- In a robot's wrist, three of these each join a mitre gear to a spur gear: 1,200 a year.
- Datum: the point where the mitre gears' axes cross; distances run along the shaft.
- Mitre gear: hub from 24 to 62 mm, bore 20, two 6 mm keyways opposite each other.
- Ball bearings 25 × 52 × 15: from 62 to 77 and from 113 to 128. Their inner rings are 33 mm outside.
- Spur gear: hub from 128 to 158 mm, bore 20, keyed likewise.
- Both gears are pressed on, then clamped endwise against the bearings by a washer and an M8 screw.
- Peak torque 59 N·m, reversing; up to 2,100 rpm, in grease.

Everything goes on from the two ends, so the shaft steps down both ways from a 30 mm middle. That collar holds the bearings 36 mm apart and stays inside their inner rings. Seats of 25 mm follow, then stubs of 20 mm. All four are ground 0.012 mm over size for a tight fit. The shaft runs from 25 to 157 mm, 1 mm short of each hub, so the washers clamp the gears and not the shaft.

Two opposite keyways on each stub share the reversing torque. They leave a core of 13 mm, and the M8 thread takes 8 mm out of its middle. Even with all 59 N·m there, that gives 59,000 / 370 = 159 MPa in shear. Tempered 42CrMo4 carries that with room for the mitre gear's side load.

The shaft is turned from bar, its keyways are milled and its ends tapped M8, 18 mm deep, before the seats are ground.

The part in CadQuery (millimetres):

```python
"""Cross shaft."""

import cadquery as cq

TIGHT = 0.012  # goes on the bearings' seats and the gears' stubs: m5
THREAD_PITCH = 1.25
TAP_DRILL = 6.8
MITRE_FRONT = 24
KEY_WIDE = 6
KEY_SUNK = 3.5
STUB_D = 20
STUB_IN = MITRE_FRONT + 1
STUB_OUT = 157
INNER_KEY, OUTER_KEY = (43.5, 32), (142.5, 25)  # middle and length of the two keys in each stub
EDGE = 0.6  # chamfer on every turned edge
SCREW_D = 8
SCREW_DEPTH = 18

# diameter, end height and chamfered ends of each step
CROSS_SHAFT = [
    (STUB_D + TIGHT, 62.5, "<Z"),
    (25 + TIGHT, 77, "<Z"),
    (30, 113, "<Z or >Z"),
    (25 + TIGHT, 127.5, ">Z"),
    (STUB_D + TIGHT, STUB_OUT, ">Z"),
]


def tapped_hole():
    """Coarse threads; the tap drill runs three pitches further."""
    core = TAP_DRILL / 2
    drilled = SCREW_DEPTH + 3 * THREAD_PITCH
    return (
        cq.Workplane("XZ")
        .polyline([
            (0, -drilled - 0.36 * core),
            (core, -drilled),
            (core, -SCREW_DEPTH),
            (SCREW_D / 2, -SCREW_DEPTH),
            (SCREW_D / 2, 0),
            (0, 0),
        ])
        .close()
        .revolve(360, (0, 0, 0), (0, 1, 0))
    )


def key_seat(z, long, way=1):
    return (
        cq.Workplane("YZ", origin=(way * (STUB_D / 2 - KEY_SUNK), 0, z))
        .slot2D(long, KEY_WIDE, 90)
        .extrude(way * (KEY_SUNK + 1))
    )


# Turned body
part = cq.Workplane("XY")
start = STUB_IN
for d, stop, ends in CROSS_SHAFT:
    step = (
        cq.Workplane("XY", origin=(0, 0, start))
        .circle(d / 2)
        .extrude(stop - start)
        .faces(ends)
        .edges()
        .chamfer(EDGE)
    )
    part = step if start == STUB_IN else part.union(step)
    start = stop

# Keyways
for z, long in (INNER_KEY, OUTER_KEY):
    for way in (1, -1):
        part = part.cut(key_seat(z, long, way))

# Inner and outer end screws
part = part.cut(tapped_hole().rotate((0, 0, 0), (1, 0, 0), 180).translate((0, 0, STUB_IN)))
part = part.cut(tapped_hole().translate((0, 0, STUB_OUT)))

result = part
```
